- Feeds dry seasoning from a canister to an outlet by an auger, and lifts out for washing without tools. Datum: outlet centre on the box floor; y rearward, z up.
- Floor hole 17 mm. Two 5 mm pins stand 8 mm high at (16, 20) and (-16, 66).
- A 1 mm shutter slides sideways on the floor beneath the front of the body, reaching back to y = 11.
- Canister neck M36 x 2, 8 mm long, screwed in from above.
- Auger: 22 mm across, 107 mm long, with a 7.8 mm journal 10 mm long at its front tip.
- Gear motor behind: 43 mm square flange, shaft in its middle, two M4 thumb screws 33 mm apart and 16.5 mm above the shaft. 60 rpm, 0.6 N m.
- The next doser is 76 mm away.
- Salt, sugar, steam, dishwater. 1,200 a year.

Acetal is food-safe, shrugs off salt and lets the auger's journal run dry, so the body is its own bearing. It is milled from 50 mm square bar, 110 mm long.

The auger's axis is 22 mm up, which keeps the motor's flange half a millimetre off the floor. The auger bore is 22.5 mm and ends in a front wall with an 8 mm hole for the journal. The canister's thread sits 44 mm behind the 16 mm outlet, so powder can't drop straight through; the auger has to carry it.

Under the front, a step 1.3 mm high reaches back to y = 13 and gives the shutter 0.3 mm of headroom.

The pin holes are 5.3 mm, loose enough to lift off easily. If the auger jams, the body stays put: the motor is screwed to it, so the torque runs back through the body and never reaches the pins. A knock from outside can tip it about 0.3 / 8 rad, or 2°, before the pins bind.

The model, in build123d:

```python
"""Doser body. Stands on two pins over its outlet, and lifts out with the canister that is screwed into it, M36 x 2"""

from build123d import *

OUTLET_D = 16
DOSER_SIDE, DOSER_ENDS, DOSER_AXIS, DOSER_INLET, INLET_D, NECK_D, NECK_H = 50, (-22, 88), 22, 44, 20, 36, 8  # y from the outlet
DOSER_PINS = ((16, 20), (-16, 66))
DOSER_MOTOR_SCREWS = ((-16.5, -16.5), (16.5, -16.5))
NECK_PITCH = 2
PIN_D, PIN_LENGTH, PIN_PLAY = 5, 10, 0.3  # pins that stand in holes of a sheet, and are welded from below and ground flush
SHUTTER_REACH = 11
SHUTTER_GAP = 1.3
AUGER_D = 22
AUGER_JOURNAL = 8
AUGER_STEPS = (0, 10, 19, 80, 92, 107)


def frame_at(origin, z_dir, x_dir=None):
    return Plane(origin=origin, x_dir=x_dir, z_dir=z_dir).location


AUGER_TIP, DOSER_BORE, DOSER_THREAD = DOSER_ENDS[1] - 1 - AUGER_STEPS[-1], AUGER_D + 0.5, 12

front, rear = DOSER_ENDS
with BuildPart() as body:
    with Locations((0, front, 0)):
        Box(DOSER_SIDE, rear - front, DOSER_SIDE, align=(Align.CENTER, Align.MIN, Align.MIN))
        Box(DOSER_SIDE, SHUTTER_REACH + 2 - front, SHUTTER_GAP, align=(Align.CENTER, Align.MIN, Align.MIN), mode=Mode.SUBTRACT)
    with Locations(frame_at((0, rear, DOSER_AXIS), (0, 1, 0), (1, 0, 0))):
        Hole(DOSER_BORE / 2, rear - AUGER_TIP - AUGER_STEPS[1] + 0.5)
        Hole(AUGER_JOURNAL / 2)
        with Locations(*DOSER_MOTOR_SCREWS):
            Hole(4 / 2, DOSER_THREAD)
            Hole(3.3 / 2, DOSER_THREAD + 3)
    with Locations((0, DOSER_INLET, DOSER_SIDE)):
        CounterBoreHole(INLET_D / 2, NECK_D / 2, NECK_H + 3, DOSER_SIDE - DOSER_AXIS)
        Hole((NECK_D - NECK_PITCH) / 2, NECK_H + 6)
    with Locations(Plane.XY.reverse()):
        Hole(OUTLET_D / 2, DOSER_AXIS)
    with Locations(*[Pos(p) * Rot(180, 0, 0) for p in DOSER_PINS]):
        Hole((PIN_D + PIN_PLAY) / 2, PIN_LENGTH)

result = body.part
```
